The hydraulic cylinders of a welding positioner hang on eight pins, each in a fork of two steel plates. Something must stop each pin from creeping out or turning as the cylinder swings. One design should serve all eight: 160 a year.

Four pins are 80 across and four are 63. Each has a flat-bottomed notch in one side, beside the fork's outer face: 7.5 deep and 8.6 wide along the pin, starting 0.3 inside that face. From the notch's floor, measured away from the pin's axis, the fork has two M10 threads at 18, one 30 to each side.

The pins are pulled for repair, so it must come off with hand tools. It's exposed to dust, grease and damp.

A flat plate does both jobs: its long edge lies in the notch, so the pin can neither slide nor turn. Both pin sizes have the same notch and threads, measured from the notch's floor, so one plate fits all eight.

I laser-cut it from 8 mm S355, which leaves 0.6 of play in the notch. Then it's tumbled and zinc plated, since paint would rub off at the edge.

It measures 36 × 90, with corners of radius 3. The edge stands 0.3 off the notch's floor and so reaches 7.2 into the pin. The flat in an 80 pin is 47 long, and the plate covers all of it.

Two holes of 11 take M10 screws. They sit 60 apart, either side of the notch, so the plate can't swing out of it.

The part in CadQuery (millimetres):

```python
"""Keeper."""

import cadquery as cq

CLEAR = {3: 3.2, 4: 4.5, 5: 5.5, 6: 6.6, 8: 9, 10: 11, 12: 13.5, 16: 17.5, 20: 22, 24: 25}  # ISO 273
TAG_R = 3
KEEPER = (36, 90)
KEEPER_T = 8
KEEPER_M = 10
KEEPER_HOLES = ((18, -30), (18, 30))  # from the floor of the pin's notch
KEEPER_PLAY = 0.3


keeper = (
    cq.Workplane("XY", origin=(KEEPER_PLAY, 0, 0))
    .box(*KEEPER, KEEPER_T, centered=(False, True, False))
    .edges("|Z")
    .fillet(TAG_R)
    .faces(">Z")
    .workplane(origin=(0, 0, 0))
    .pushPoints(KEEPER_HOLES)
    .hole(CLEAR[KEEPER_M])
)

result = keeper
```
